- Carries one motor of a racing quadcopter, stands on the ground, spaces the two decks and shelters a speed controller.
- Datum: motor axis, x outward along the arm, heights from the floor.
- Motor: flange 26 mm across, seated at 20.5 mm. M2 threads lie 16 mm apart on one diagonal at 45° to the arm and 12 mm apart on the other. A 6 mm clip turns just below the seat.
- Lower deck: top at 8.5 mm, edge at x = -69, M2 screws at (-72.3, ±6.7).
- Roof: a 2 mm cap plate with its underside at 36.5 mm, M2 screws at (-81.4, ±6.9), and a 2 mm locating hole between them.
- Battery pack: top at 33.5 mm, edges rounded by 3 mm. At each rear arm it slides past one roof screw, about 2 mm from the screw's axis.
- Controller: 24 x 15.6 x 5 mm, with leads to deck and motor.
- Within 64 mm of the axis, stay under 35 mm: blades pass above.
- Loads: 50 N upward on one foot, 9 mm off the centreline; 4.5 N thrust.
- Damp grass. 12,000 a year, alike at all corners.

At 12,000 a year, a mould can join leg, spacer, motor seat and housing in one piece. I use PA6-GF30 for stiffness and knocks.

Two upright walls, 2.2 mm thick, carry the bending and run down into two feet. The worst section is at x = -31, where a wall is 12 mm high: 50 N x 32 mm over 52 mm³ gives 31 MPa, even if one wall takes everything. A web and two ribs tie the walls together, with arches and a notch for the leads.

The parting plane is at 19 mm. Pockets open up and down from it with 1° of draft, and 4° where the mould's halves meet in an arch. The grooves in the flanks need slides.

The motor pad is 3 mm thick with a 7.5 mm hole round the clip. A 2 mm shelf carries the controller. The deck screws enter 3 mm holes for brass inserts, because repairs would wear out threads in nylon. A 1.8 mm pin locates the cap.

The part in CadQuery (millimetres):

```python
"""Arm."""

import math
import cadquery as cq

CAP_T = 2
DECK_Z, BAY_H = 8.5, 30
ROOF_Z = DECK_Z + BAY_H
ROOT_Z = ROOF_Z - CAP_T
DRAFT, SHUT_OFF = 1, 4  # degrees; the second where the mould's halves meet in a window
M2_CLEAR = 2.4
INSERT_D, INSERT_L, SHORT_INSERT_L = 3, 4, 3
PAD_D, PAD_Z, PAD_T, PAD_RELIEF_D = 27, 20.5, 3, 7.5
PART_Z = PAD_Z - PAD_T / 2
ARM_IN, ARM_OUT, FACET_H = 8, 10.2, 0.9  # half widths, and the rise of the facet at the root
TOP_SCREW_X, TOP_SCREW_Y, TOP_BOSS_D = -81.4, 6.9, 6.4
TOP_BOSS_H = SHORT_INSERT_L  # the pack passes under the rear bosses
LOW_SCREW_X, LOW_SCREW_Y, LOW_BOSS_D = -72.3, 6.7, 5.9
HEEL_X = -69
ARM_SIDE = [
    (TOP_SCREW_X, ROOT_Z), (-75, ROOT_Z), (-55, 30.8), (-50, 31.5), (-38, 29), (-31, 25.4), (-27, 25.8), (-11, PAD_Z),
    (7, PAD_Z), (6.8, 17), (6, 10), (2.7, 0), (-1, 0), (-4.5, 7.5), (-20, 10.6), (-36, 14.6), (-48, 14.6), (-68, 13.2),
    (HEEL_X, DECK_Z), (-79.6, DECK_Z), (-80, 22), (-80.4, 30),
]
FACET = [(-90, 18), (-56, 33.5), (-24, 2)]
FACET_BAND = 4
GROOVE = [(-27, 0.1, 11), (8, 0.9, 15)]  # x, depth, z
GROOVE_W, GROOVE_H = 7.5, 1.5
WEB_X, WEB_T, RIB_XS, RIB_T, BAY_END, BAY_R = -78, 2.4, (-50, -28), 2, -14.5, 1
LEAD_WAYS = [(WEB_X, 12, 27), (RIB_XS[0], 12, 26)]  # x, width, top: arches for the leads
NOTCH_W, NOTCH_Z = 6.4, 21
SHELF_X, SHELF_L, SHELF_T = -63, 18, 2  # carries the speed controller
TONGUE_X, TONGUE_W = -21.5, 6
BRIDGE_T, PIN_D = 2, 1.8
MOTOR_HOLES = [(r * math.cos(math.radians(a)), r * math.sin(math.radians(a))) for r, a in ((8, 45), (6, 135), (8, 225), (6, 315))]  # the 12 x 16 M2 motor cross: M3 heads have no room between the feet
CAP_X0 = -85
EDGE = 0.3


def panel(x0, x1, width, radius, z):
    """A rounded rectangle from x0 to x1, at height z."""
    return cq.Sketch().rect(x1 - x0, width).vertices().fillet(radius).moved(cq.Location((((x0 + x1) / 2), 0, z)))


def room(x0, x1, width, radius, z0, z1, draft=DRAFT):
    """A pocket that opens from z0 to z1 by its draft."""
    grow = abs(z1 - z0) * math.tan(math.radians(draft))
    return (
        cq.Workplane("XY")
        .placeSketch(
            panel(x0, x1, width, radius, z0),
            panel(x0 - grow, x1 + grow, width + 2 * grow, radius + grow, z1),
        )
        .loft(ruled=True)
    )


def lead_way(x, width, top):
    """An arch through a cross wall of the arm, open below."""
    lean = top * math.tan(math.radians(SHUT_OFF))
    foot = (-width / 2 - lean, 0)
    arch = (
        cq.Sketch()
        .polygon([foot, (width / 2 + lean, 0), (width / 2, top), (-width / 2, top), foot])
        .vertices(">Y")
        .fillet(2 * BAY_R)
    )
    return cq.Workplane("YZ", origin=(x, 0, 0)).placeSketch(arch).extrude(WEB_T / 2 + 0.2, both=True)


def make_arm():
    """Two deep faceted walls that end in feet, tied by a web, two ribs and the motor pad."""
    over, pad_r, under = ROOF_Z, PAD_D / 2, PAD_Z - PAD_T
    bays = [(WEB_X + WEB_T / 2, RIB_XS[0] - RIB_T / 2), (RIB_XS[0] + RIB_T / 2, RIB_XS[1] - RIB_T / 2), (RIB_XS[1] + RIB_T / 2, BAY_END)]
    arm = cq.Workplane("XZ").polyline(ARM_SIDE).close().extrude(ARM_OUT + FACET_H, both=True)
    for side in (1, -1):
        facet = cq.Workplane("XZ")
        for y, drop in ((ARM_OUT, 0), (ARM_OUT + 2 * FACET_H, 2 * FACET_BAND)):
            ridge = [(x, z - drop) for x, z in FACET]
            facet = (
                facet.copyWorkplane(cq.Workplane("XZ", origin=(0, -side * y, 0)))
                .polyline([*ridge, (ridge[-1][0], -10), (PAD_D, -10), (PAD_D, over), (ridge[0][0], over)])
                .close()
            )
        arm = arm.cut(facet.loft(ruled=True))

        groove = cq.Workplane("YZ")
        for x, depth, z in GROOVE:
            root, mouth = side * (ARM_OUT - depth), side * (ARM_OUT - depth + GROOVE_H)
            groove = (
                groove.copyWorkplane(cq.Workplane("YZ", origin=(x, 0, 0)))
                .polyline([(root, z), (mouth, z - GROOVE_W / 2), (mouth, z + GROOVE_W / 2)])
                .close()
            )
        arm = arm.cut(groove.loft(ruled=True))
    for x0, x1 in bays:
        for z in (over, -1):
            arm = arm.cut(room(x0, x1, 2 * ARM_IN, BAY_R, PART_Z, z))
    lean = PAD_T / 2 * math.tan(math.radians(DRAFT))
    for z0, z1 in ((PAD_Z, over), (under, -1)):
        arm = arm.cut(room(BAY_END - 4, pad_r, 2 * (ARM_IN + lean), BAY_R, z0, z1))
    arm = arm.cut(room(CAP_X0 - 5, WEB_X - WEB_T / 2, 2 * ARM_IN, BAY_R / 3, ROOT_Z - BRIDGE_T, 0))

    # Ways for the leads
    for way in LEAD_WAYS:
        arm = arm.cut(lead_way(*way))
    arm = arm.cut(room(RIB_XS[1] - 3, RIB_XS[1] + 3, NOTCH_W, BAY_R, NOTCH_Z, over, 5))

    # Motor pad, and the tongue that carries the motor's leads
    pad = (
        cq.Workplane("XZ")
        .polyline([(0, under), (ARM_OUT + 0.3, under), (pad_r - 0.5, under + 0.5), (pad_r, PART_Z), (pad_r - 0.12, PAD_Z), (0, PAD_Z)])
        .close()
        .revolve(360, (0, 0, 0), (0, 1, 0))
    )
    pad_plane = cq.Workplane("XY", origin=(0, 0, under))
    tongue = pad_plane.center(TONGUE_X / 2, 0).slot2D(-TONGUE_X, TONGUE_W).extrude(PAD_T)
    arm = arm.union(pad).union(tongue)
    arm = arm.cut(cq.Workplane("XY", origin=(0, 0, under)).circle(PAD_RELIEF_D / 2).extrude(PAD_T))
    arm = arm.cut(cq.Workplane("XY", origin=(0, 0, under)).pushPoints(MOTOR_HOLES).circle(M2_CLEAR / 2).extrude(PAD_T))

    # Root: bosses for the inserts, and the pin that locates the cap
    taper = math.tan(math.radians(DRAFT))
    low_h = PART_Z - DECK_Z
    top_screws = [(TOP_SCREW_X, side * TOP_SCREW_Y) for side in (1, -1)]
    low_screws = [(LOW_SCREW_X, side * LOW_SCREW_Y) for side in (1, -1)]
    for x, y in top_screws:
        arm = arm.union(cq.Solid.makeCone(TOP_BOSS_D / 2 - TOP_BOSS_H * taper, TOP_BOSS_D / 2, TOP_BOSS_H, cq.Vector(x, y, ROOT_Z - TOP_BOSS_H)))
    for x, y in low_screws:
        arm = arm.union(cq.Solid.makeCone(LOW_BOSS_D / 2 - low_h * taper, LOW_BOSS_D / 2, low_h, cq.Vector(x, y, DECK_Z)))
    arm = arm.union(
        cq.Workplane("XY", origin=(TOP_SCREW_X, 0, ROOT_Z - BRIDGE_T))
        .box(2 * BRIDGE_T, 2 * TOP_SCREW_Y, BRIDGE_T, centered=(True, True, False))
    )
    arm = arm.union(cq.Solid.makeCone(PIN_D / 2, PIN_D / 2 - 0.1, CAP_T - EDGE, cq.Vector(TOP_SCREW_X, 0, ROOT_Z)))
    arm = arm.union(
        cq.Workplane("XY", origin=(SHELF_X, 0, PART_Z - SHELF_T))
        .box(SHELF_L, ARM_IN + ARM_OUT, SHELF_T, centered=(True, True, False))
    )
    arm = arm.cut(cq.Workplane("XY", origin=(0, 0, ROOT_Z)).pushPoints(top_screws).circle(INSERT_D / 2).extrude(-TOP_BOSS_H))
    arm = arm.cut(cq.Workplane("XY", origin=(0, 0, DECK_Z)).pushPoints(low_screws).circle(INSERT_D / 2).extrude(INSERT_L + 0.3))
    for x, y in low_screws:
        arm = arm.cut(cq.Workplane(obj=cq.Solid.makeCone(INSERT_D / 2 - 0.1, M2_CLEAR / 2, low_h, cq.Vector(x, y, DECK_Z))))
    return arm


result = make_arm()
```
